In the wheel drive of a cleaning robot, a double gear turns freely on a fixed 2 mm steel pin and links two acetal gears. From the 4.6 mm boss it runs on, the driving pinion (12 teeth, module 0.6, shift +0.35, 14.4 mm away) has its teeth up to 3.65 mm, the driven gear (28 teeth, module 0.9, shift −0.35, 18.0 mm away) has its teeth from 3.65 to 8.65 mm, and a cover closes the room at 9.25 mm. The first mesh must reduce 3 to 1 and the second 7 to 3; at worst the driven gear takes 0.5 N m, the double gear turns at 200 rpm in grease, and 120,000 are needed each year.

The ratios and centre distances call for a 36-tooth wheel of module 0.6 and a 12-tooth pinion of module 0.9. I mould them as one piece in PA6, which runs well against acetal, with both rows of teeth in one mould half so that they run true.

The worst tooth force is 0.5 N m / 12.6 mm = 40 N. On 5 mm of shared width, with a form factor of 0.245, the root sees 40 / (5 × 0.9 × 0.245) = 36 MPa. The pinion's +0.35 shift thickens its root further and avoids undercut.

The wheel is 3 mm wide, which keeps it clear of the driven gear's teeth. The pinion adds 5.9 mm, so 0.35 mm of end play is left. A dished web and a groove under the pinion keep the wheel's web, rim and hub between 1.2 and 1.8 mm thick, against sink marks. The groove ends 1 mm inside the pinion, though: beyond it the pinion is (9.18 − 2.12) / 2 = 3.5 mm thick from bore to tooth root, about twice the web, and can still sink or hold voids. It needs a long holding pressure, and the first mouldings must be cut open and their pinion teeth measured before the mould is accepted. The gate sits on a small pip of the web, away from the face that runs on the boss. The bore is 2.12 mm.

The part in build123d (millimetres):

```python
"""Final cluster."""

import math
from build123d import *

DRAFT = 0.6
SIDES = (1, -1)  # left, right
FINE, COARSE, SHIFT, BACKLASH = 0.6, 0.9, 0.35, 0.12
PINION = 12
GEAR = 36
GEAR_WIDE = 3


def polar(r, angle, centre=(0, 0)):
    return centre[0] + r * math.cos(math.radians(angle)), centre[1] + r * math.sin(math.radians(angle))


def disc(d, x=0, y=0):
    return Pos(x, y) * Face(Wire.make_circle(d / 2))


def prism(face, z0, z1, draft=DRAFT):
    """The sketch at z0, extruded to z1; it narrows toward z1 by the draft."""
    solid = Solid.extrude(Pos(0, 0, z0) * face, (0, 0, z1 - z0))
    if not draft:
        return solid
    walls = [f for f in solid.faces() if abs(f.normal_at().Z) < 0.5]
    return solid.draft(walls, Plane((0, 0, z0), z_dir=(0, 0, z1 - z0)), draft)


def slab(face, z0, z1):
    return prism(face, z0, z1, 0)


def posts(places, d, z0, z1, draft=DRAFT):
    return [prism(disc(d, *p[:2]), z0, z1, draft) for p in places]


def post(d, z0, z1, place=(0, 0), draft=DRAFT):
    return posts([place], d, z0, z1, draft)[0]


def rod(d, z0, z1, place=(0, 0)):
    return post(d, z0, z1, place, 0)


def listed(features):
    return [s for f in features for s in (f if isinstance(f, list) else f.solids())]


def join(*features):
    add(listed(features))


def cut(*features):
    add(listed(features), mode=Mode.SUBTRACT)


def involute(teeth, module, shift):
    """Spur teeth of 20 degrees pressure angle; one points along +x."""
    pitch, pressure = teeth * module / 2, math.radians(20)
    base, tip, root = pitch * math.cos(pressure), pitch + module * (0.95 + shift), pitch - module * (1.25 - shift)
    unroll = lambda a: math.tan(a) - a
    thick = module * (math.pi / 2 + 2 * shift * math.tan(pressure) - BACKLASH)
    half = lambda r: math.degrees(thick / (2 * pitch) + unroll(pressure) - unroll(math.acos(min(base / r, 1))))
    start = max(base, root)
    radii, edges = (start, (start + tip) / 2, tip), []
    for k in range(teeth):
        turn = 360 * k / teeth
        for s in SIDES:
            edges.append(Edge.make_three_point_arc(*[polar(r, turn + s * half(r)) for r in radii]))
            if start > root:
                edges.append(Edge.make_line(polar(root, turn + s * half(start)), polar(start, turn + s * half(start))))
        edges.append(Edge.make_line(polar(tip, turn - half(tip)), polar(tip, turn + half(tip))))
        edges.append(Edge.make_line(polar(root, turn + half(start)), polar(root, turn + 360 / teeth - half(start))))
    return Face(Wire(edges))


def gate_pip(teeth, module):
    """Where a pip on a cluster's web takes the gate, clear of the hub's running face."""
    return teeth * module / 2 + 0.6, 0


wheel = GEAR
wheel_wide = GEAR_WIDE
teeth = PINION
module = COARSE
pinion_wide = 5.9

with BuildPart() as gear:
    extrude(involute(wheel, FINE, -SHIFT), amount=wheel_wide, dir=(0, 0, 1))
    join(slab(involute(teeth, module, SHIFT), wheel_wide, wheel_wide + pinion_wide))
    cut(prism(disc(wheel * FINE - 5) - disc(5.6), 0, 1.2, 5))
    join(post(2.2, 1.2, 0, gate_pip(teeth, module), 5))
    if module == COARSE:
        cut(prism(disc(teeth * module - 4.4) - disc(4.6), 0, wheel_wide + 1, 2))
    cut(rod(2.12, 0, wheel_wide + pinion_wide))

result = gear.part
```
